- Carries the rolls, motor and cable ends of a wire feeder on a welding robot. Everything that touches the wire is live; the motor and the bracket must not be.
- Datum: the point where the rolls grip the wire. x along the wire, z up, y back toward the motor, in mm.
- Motor: face at y = 26, axis 20 below the wire, pilot 30, four M5 on a 50 circle.
- Rolls: 40 below, 30 above, pressed together with 230 N.
- Pressure lever: pivots on an M6 shoulder screw at x = 46, z = 18, and opens upward by 22°.
- Tension screw: pivots on an M4 shoulder screw at x = −32, z = −34, and swings 24° toward the inlet.
- Inlet at x = −80: M16 conduit socket. Outlet at x = 80: brass block with four M6, 46 high by 24 wide. A guide tube of 6.35 runs through this wall on the wire's line, held by an M5 set screw from the back at x = 70. A cable clip sits on the same face with one M6 at y = 16, z = 48.
- Bracket: upright plate at y = −20, three M6 at z = −71, 58 apart.
- A door closes the front at y = −20. Two M4 thumb screws hold it at z = 46, 128 apart, and two keepers at z = −53.5, 116 apart, each on an M4 screw.
- Dust and spatter. 400 a year.

If the frame itself insulates, the screws of the motor and bracket need no insulating bushes. Phenolic laminate does that, holds threads and stays stiff when warm. I mill it from one block of 160 × 142 × 46 mm. A moulding tool for such thick walls would not pay at 400 a year.

One pocket, 118 × 92 mm and 36 mm deep, holds the rolls and the lever. It leaves a floor 10 mm thick, which carries the motor on one side and both pivots on the other, so the 230 N between the rolls stays within one plate.

The end walls are 21 mm thick. They take the M16 socket and the screws of the outlet block, whose cable pulls on them. The bottom wall is 38 mm high to give the bracket's screws solid material.

A slot through the top and the inlet wall lets the tension screw swing clear of the lever for threading wire. The outside is painted.

The model, in CadQuery:

```python
"""Feeder frame. The point where the rolls grip the wire lies at (-32, -42, 116) here; the axes run as in the brief."""

import math
import cadquery as cq

LEAD = 0.5  # lead-in chamfer
PITCH = {4: 0.7, 5: 0.8, 6: 1}
CLEAR = {5: 5.5}
FEEDER_X, FEEDER_Y, FEEDER_Z = (-112, 48), (-62, -16), (34, 176)
WIRE_Y = -42
WIRE_Z = 116
FEED_ROLL_X, FEED_ROLL_D = -32, 40
FEED_MOTOR_PCD = 50
LEVER_PIVOT = (14, 134)
TENSION_PIVOT = (-64, 82)
TENSION_OPEN = 24
CUP_D = 9.6
CENTRE = ((0, 0),)


def tap_drill(d):
    return round(d - PITCH[d] + 0.01, 1)


def tapped(plane, spots, d, depth):
    r, core = d / 2, tap_drill(d) / 2
    end = -depth - 2 * PITCH[d]
    profile = [(0, 0), (r, 0), (r, -depth), (core, -depth), (core, end), (0, end - 0.6 * core)]
    cutter = cq.Workplane("XZ").polyline(profile).close().revolve(360, (0, 0, 0), (0, 1, 0)).val()
    return plane.pushPoints(spots).eachpoint(lambda loc: cutter.moved(loc), True)


GUIDE_WALL = 59
FEED_ROLL_Z = WIRE_Z - FEED_ROLL_D / 2
FEED_FLOOR = FEEDER_Y[1] - 10
TENSION_Y = FEED_FLOOR - 5
TENSION_STOP_Z = TENSION_PIVOT[1] + (
    (GUIDE_WALL + TENSION_PIVOT[0] - FEED_ROLL_X) * math.cos(math.radians(TENSION_OPEN)) - CUP_D / 2
) / math.sin(math.radians(TENSION_OPEN))
GUIDE_SCREW_X, GUIDE_SCREW_Y = FEEDER_X[1] - 10, WIRE_Y + 12

near_face = cq.Workplane("XZ", origin=(0, FEEDER_Y[0], 0))
floor = cq.Workplane("XZ", origin=(0, FEED_FLOOR, 0))
outlet = cq.Workplane("YZ", origin=(FEEDER_X[1], WIRE_Y, WIRE_Z))

frame = (
    cq.Workplane("XZ", origin=(FEED_ROLL_X, FEEDER_Y[0], sum(FEEDER_Z) / 2))
    .rect(FEEDER_X[1] - FEEDER_X[0], FEEDER_Z[1] - FEEDER_Z[0])
    .extrude(-(FEEDER_Y[1] - FEEDER_Y[0]))
    .edges("|Y")
    .fillet(8)
)

# room for the rolls
room = (
    cq.Workplane("XZ", origin=(FEED_ROLL_X, FEEDER_Y[0], 118))
    .rect(2 * GUIDE_WALL, 92)
    .extrude(-(FEED_FLOOR - FEEDER_Y[0]))
    .edges("|Y")
    .fillet(9)
)
frame = frame.cut(room)

# pilot of the motor, with a lead-in
pilot = (
    cq.Workplane("XY", origin=(FEED_ROLL_X, FEED_FLOOR, FEED_ROLL_Z))
    .polyline([(0, 0), (15 + LEAD, 0), (15, LEAD), (15, 10.5), (0, 10.5)])
    .close()
    .revolve(360, (0, 0, 0), (0, 1, 0))
)
frame = frame.cut(pilot)

# holes for the motor
motor_holes = (
    cq.Workplane("XZ", origin=(FEED_ROLL_X, FEED_FLOOR, FEED_ROLL_Z))
    .polarArray(FEED_MOTOR_PCD / 2, 45, 360, 4)
    .circle(CLEAR[5] / 2)
    .extrude(-10.5)
)
frame = frame.cut(motor_holes)

# thread for the pivot
frame = frame.cut(floor.pushPoints([LEVER_PIVOT]).circle(6 / 2).extrude(-11))

# threads for the bracket, the door and the keepers
frame = frame.cut(tapped(near_face, [(FEED_ROLL_X + u, 45) for u in (-58, 0, 58)], 6, 22))
frame = frame.cut(tapped(near_face, [(FEED_ROLL_X + u, 162) for u in (-64, 64)], 4, 10))
frame = frame.cut(tapped(near_face, [(FEED_ROLL_X + u, 62.5) for u in (-58, 58)], 4, 10))

# thread for the tension screw's pivot
frame = frame.cut(tapped(floor, [TENSION_PIVOT], 4, 6))

# slot for the tension screw
slot_start, slot_end = FEEDER_X[0] - 2, TENSION_PIVOT[0] + 1
slot = (
    cq.Workplane("XY", origin=((slot_start + slot_end) / 2, TENSION_Y, FEEDER_Z[1]))
    .slot2D(slot_end - slot_start + 2 * 5.8, 2 * 5.8)
    .extrude(-(FEEDER_Z[1] - TENSION_STOP_Z))
)
frame = frame.cut(slot)

# hole for the outlet guide
frame = frame.cut(outlet.circle(6.4 / 2).extrude(-22))

# way for the set screw
way = (
    cq.Workplane("ZX", origin=(GUIDE_SCREW_X, FEEDER_Y[1], WIRE_Z))
    .circle(6 / 2)
    .extrude(-(FEEDER_Y[1] - GUIDE_SCREW_Y))
)
frame = frame.cut(way)

# set screw of the outlet guide
guide_screw = cq.Workplane("ZX", origin=(GUIDE_SCREW_X, GUIDE_SCREW_Y, WIRE_Z))
frame = frame.cut(tapped(guide_screw, CENTRE, 5, 10))

# threads for the power block
frame = frame.cut(tapped(outlet, [(y, z) for y in (-12, 12) for z in (-23, 23)], 6, 16))

# thread for the cable clip
frame = frame.cut(tapped(cq.Workplane("YZ", origin=(FEEDER_X[1], -26, 164)), CENTRE, 6, 16))

# thread for the conduit socket
socket = cq.Workplane("ZY", origin=(FEEDER_X[0], WIRE_Y, WIRE_Z)).circle(16 / 2).extrude(-22)
frame = frame.cut(socket)

result = frame
```
